- Two upright aluminium pillars form the spine of a robot's body. This part ties them together and gives both side covers a fixing point.
- Datum: midway between the pillars, y = 0 on their centre line, z = 0 at the screw line.
- Pillars: at x ±45, rear faces at y 20, with an M5 thread in each at z 0.
- Side covers: their seats press inward at x ±106, y 36; an M4 screw comes in from each side.
- A circuit board hangs behind the pillars; its edge passes 21 from the screw line, above or below.
- A cable bundle runs up the middle, in front of this part, and should be tied to it.
- Load: 25 N from a hand on a cover.
- Dry, indoors; 1,200 a year.

One channel does all three jobs. Its web lies flat on the backs of both pillars, and its two flanges turn backward to meet the covers at x ±106. I laser-cut and fold it from 2 mm steel, zinc plated.

The height is 26 mm, so 13 mm to each side of the screw line, which keeps 8 mm from the board's edge. A hand on a cover pushes 15 mm behind the middle of the web: 25 × 15 = 375 N mm. Across the 5.5 mm pillar hole the section modulus is 20.5 × 2² / 6 = 13.7 mm³, so the stress is about 27 MPa.

Two millimetres are too thin for a lasting M4 thread, and nobody can hold a nut behind a closed cover, so each flange takes a self-clinching nut. Two 6 mm holes near the middle of the web let a cable tie loop round the bundle.

The model, in CadQuery:

```python
"""Cross bracket."""

import cadquery as cq

SIDE_WELL = (106, 36)
SHEET = 2
PILLAR_X = 45
PILLAR = (20, 40)
PILLAR_BACK = PILLAR[1] / 2
BRACKET_H = 26
TIE_X = 7
CLEAR = {2: 2.4, 3: 3.4, 4: 4.5, 5: 5.5, 6: 6.6, 10: 10.5}  # clearance holes to ISO 273
CLINCH = {3: (4.2, 6.3, 1.5), 4: (5.4, 7.9, 2)}  # self-clinching nuts: hole, body, height


def block(width, y, end, radius):
    """A block from y to end, with its two upright edges at y rounded."""
    return (
        cq.Workplane("XY", origin=(0, y, 0))
        .box(width, end - y, BRACKET_H, centered=(True, False, True))
        .edges("|Z and <Y")
        .fillet(radius)
    )


end = SIDE_WELL[1] + 8
bracket = block(2 * SIDE_WELL[0], PILLAR_BACK, end, 2 * SHEET).cut(
    block(2 * (SIDE_WELL[0] - SHEET), PILLAR_BACK + SHEET, end, SHEET)
)

back = cq.Workplane("XZ", origin=(0, PILLAR_BACK, 0))
pillar_holes = (
    back.pushPoints([(-PILLAR_X, 0), (PILLAR_X, 0)])
    .circle(CLEAR[5] / 2)
    .extrude(5, both=True)
)
side_holes = (
    cq.Workplane("YZ")
    .center(SIDE_WELL[1], 0)
    .circle(CLINCH[4][0] / 2)
    .extrude(SIDE_WELL[0] + 5, both=True)
)
# Holes for the tie of the harness
tie_holes = (
    back.pushPoints([(-TIE_X, 0), (TIE_X, 0)])
    .circle(6 / 2)
    .extrude(5, both=True)
)

result = bracket.cut(pillar_holes).cut(side_holes).cut(tie_holes)
```
